On top of a vibrating bar sits a springy contact arm, which this note asks you to design. Datum is the M4 screw that clamps it to the bar, at the arm's underside. The bar is 8 mm wide, and the washers on top clamp out to 4 mm from the screw's axis. Between arm and bar lies the end of the bar's own flat spring, 0.45 mm thick, which also stops 4 mm in front of the axis; beyond it the arm stands clear of the bar.

A fixed contact screw with a 1 mm tip meets the arm's upper face 35 mm in front of the datum and 7.1 mm above it. It leans 22° back from the bar's normal and should meet the face nearly square.

At rest the contact carries 1 N. When the bar returns, about 100 times a second, it overshoots by some 1 mm at the contact; the arm must cushion this with roughly 5 N at the peak. It conducts up to 3 A. Yearly need: 400.

The arm must give about 0.25 mm per newton: 1 mm of overshoot then adds 4 N to the 1 N at rest. Spring steel 0.7 mm thick does that over the 31 mm between clamp and contact.

It is laser cut from tempered strip, rolled to its bow, then tumbled and blackened with the contact faces left bare. The first 8 mm stay flat for the clamp. A bend of 60 mm radius through 25° lifts the end to the contact screw, and a straight tip 4.3 mm long meets it within 3° of square.

The width falls from 8 mm at the root, where bending is greatest, to 4.5 mm at the tip, which saves moving weight. At the peak the root sees 5 × 31 / 0.65 mm³ = about 240 MPa. The hole is 4.2 mm for the M4 screw.

The part in OpenSCAD (millimetres):

```openscad
// Front spring.

$fn = 96;

BAR_W = 8;
SPRING_HOLE = 4.2;
FRONT_T = 0.7;
FRONT_ROOT = 4.5;
FRONT_FLAT = 8;
FRONT_R = 60;
FRONT_BEND = 25;
FRONT_TIP = 4.3;
FRONT_TIP_W = 4.5;

ROOT_FILLET = 3;
SHOULDER_FILLET = 5;
TIP_FILLET = 1.5;
BOW_STEPS = 50;
eps = 0.01;

// A point [x, z] on the bow, at an angle from its start.
function bow(radius, angle) =
    [FRONT_FLAT + radius * sin(angle), FRONT_R + FRONT_T - radius * cos(angle)];

// Points along an arc, both ends included.
function arc(centre, r, from, to) =
    let (n = ceil(abs(to - from) / 360 * $fn))
    [for (i = [0:n]) let (a = from + (to - from) * i / n) centre + r * [cos(a), sin(a)]];

module front_spring_outline(length) {
    taper = atan((BAR_W - FRONT_TIP_W) / 2 / (length - FRONT_ROOT));
    tip_y = FRONT_TIP_W / 2 + TIP_FILLET * (tan(taper) - 1 / cos(taper));
    half = concat(
        arc([ROOT_FILLET - FRONT_ROOT, BAR_W / 2 - ROOT_FILLET], ROOT_FILLET, 180, 90),
        arc([FRONT_ROOT - SHOULDER_FILLET * tan(taper / 2), BAR_W / 2 - SHOULDER_FILLET],
            SHOULDER_FILLET, 90, 90 - taper),
        arc([length - TIP_FILLET, tip_y], TIP_FILLET, 90 - taper, 0)
    );
    difference() {
        polygon(concat(half, [for (i = [len(half) - 1:-1:0]) [half[i][0], -half[i][1]]]));
        circle(d = SPRING_HOLE);
    }
}

module front_spring_profile() {
    tip = FRONT_TIP * [cos(FRONT_BEND), sin(FRONT_BEND)];
    polygon(concat(
        [[-FRONT_ROOT, 0]],
        [for (i = [0:BOW_STEPS]) bow(FRONT_R + FRONT_T, FRONT_BEND * i / BOW_STEPS)],
        [bow(FRONT_R + FRONT_T, FRONT_BEND) + tip, bow(FRONT_R, FRONT_BEND) + tip],
        [for (i = [BOW_STEPS:-1:0]) bow(FRONT_R, FRONT_BEND * i / BOW_STEPS)],
        [[-FRONT_ROOT, FRONT_T]]
    ));
}

tip_x = bow(FRONT_R + FRONT_T / 2, FRONT_BEND)[0] + FRONT_TIP * cos(FRONT_BEND);

module spring() {
    intersection() {
        rotate([90, 0, 0])
            linear_extrude(height = 2 * BAR_W, center = true)
                front_spring_profile();
        translate([0, 0, -eps])
            linear_extrude(height = FRONT_R + eps)
                front_spring_outline(tip_x);
    }
}

spring();
```
